This air slide's piston stands still on a rod in two identical halves, each bringing air to its side.

Datum: the face that clamps the piston, z along the rod. Here a stud enters, with a 6.97 mm collar to z 6.9 and a 1/4-28 thread to z 16.2; air leaves its groove between z 0 and 2. The piston's recess round the rod is 11.8 mm across and 2.1 mm deep.

A gland with a 9.525 mm bore and a 3/8 in rod seal slides along the outside. The far end enters a 9.7 mm plate socket, past an O-ring, and may rest on its floor at z 120.2. A hollow 1/4-28 screw can enter there by 7.3 mm, and air comes in through it.

Load: 220 N, reversing, and 1600 N of clamping at the far end. The rod must be held from turning during assembly. 1000 a year.

A seal runs along this surface for the life of the slide, so it has to be round, smooth and free of rust. Heavy-wall 304 tube, turned at both ends and ground centreless to 9.48 mm, gives that, and its 3 mm bore is the air way.

At the piston a 7 mm pilot, 7 mm deep, centres the half on the stud, so the 1/4-28 thread behind it only has to pull. A slot 2 mm wide and 2 mm deep across the end lets the air out in the piston's recess. 

The far end is tapped 8.8 mm deep for the hollow screw. Its outside tapers to 8.4 mm over the last 1.5 mm, so that seals and O-ring slip on without being cut. A slot 1 mm deep takes a flat driver and holds the rod while it is screwed up, so no tool touches the ground surface. It leaves about 17 mm² of end face, so 1600 N of clamping gives 94 MPa.

CAD program (FreeCAD, mm):

```python
"""Rod half. A tube that feeds one chamber; origin at the end that clamps the piston."""

import math
import FreeCAD as App
import Part
from FreeCAD import Vector

INCH = 25.4
STROKE = 4 * INCH
BODY_L = 5 * INCH
END_GAP = INCH / 8  # between body and plate at the end of the stroke
SPAN = BODY_L + STROKE + 2 * END_GAP
EDGE = 0.3  # edge break and lead-in
UNF_14_D, UNF_14_DRILL = INCH / 4, 5.5  # 1/4-28 UNF
POINT = 140  # point angle of the drills
SEAT_DEPTH = 5
PISTON_WEB = 4.6
PILOT_D = 7
PILOT_DEPTH = 7
AIR_W = 2  # width of the air groove on the stud and of the slots in the rod
ROD_D, ROD_BORE = 9.48, 3
ROD_L = SPAN / 2 + SEAT_DEPTH - PISTON_WEB / 2
ROD_TAPPED, ROD_DRILLED = 17.8, 20
ROD_END_TAPPED, ROD_END_DRILLED = 8.8, 10.5
ROD_RAMP, ROD_RAMP_D = 1.5, 8.4  # leads the seals on
DRIVER_SLOT = 1  # depth of the slot in the outer end


def point_length(d):
    return d / 2 / math.tan(math.radians(POINT / 2))


def section(points):
    """Half a section for a revolve about z, from (diameter, z) corners."""
    corners = [Vector(d / 2, 0, z) for d, z in points]
    return Part.Face(Part.makePolygon(corners + corners[:1]))


# From the drill's full diameter to where its point meets the bore
drill_end = point_length(UNF_14_DRILL - ROD_BORE)

rod = section([
    (ROD_D - EDGE, 0),
    (ROD_D, EDGE / 2),
    (ROD_D, ROD_L - ROD_RAMP),
    (ROD_RAMP_D, ROD_L),
    # Thread for the rod screw
    (UNF_14_D + EDGE, ROD_L),
    (UNF_14_D, ROD_L - EDGE / 2),
    (UNF_14_D, ROD_L - ROD_END_TAPPED),
    (UNF_14_DRILL, ROD_L - ROD_END_TAPPED),
    (UNF_14_DRILL, ROD_L - ROD_END_DRILLED),
    (ROD_BORE, ROD_L - ROD_END_DRILLED - drill_end),
    # Thread and pilot at the piston
    (ROD_BORE, ROD_DRILLED + drill_end),
    (UNF_14_DRILL, ROD_DRILLED),
    (UNF_14_DRILL, ROD_TAPPED),
    (UNF_14_D, ROD_TAPPED),
    (UNF_14_D, PILOT_DEPTH),
    (PILOT_D, PILOT_DEPTH),
    (PILOT_D, EDGE / 2),
    (PILOT_D + EDGE, 0),
]).revolve(Vector(0, 0, 0), Vector(0, 0, 1), 360)

# Air slot at the piston
air_slot = Part.makeBox(2 * ROD_D, AIR_W, 2 * AIR_W, Vector(-ROD_D, -AIR_W / 2, -AIR_W))
# A slot by which a flat driver holds the rod while the stud and the rod screw are tightened
driver_slot = Part.makeBox(2 * ROD_D, AIR_W, 2 * DRIVER_SLOT, Vector(-ROD_D, -AIR_W / 2, ROD_L - DRIVER_SLOT))

result = rod.cut(air_slot).cut(driver_slot)
Part.show(result)
```
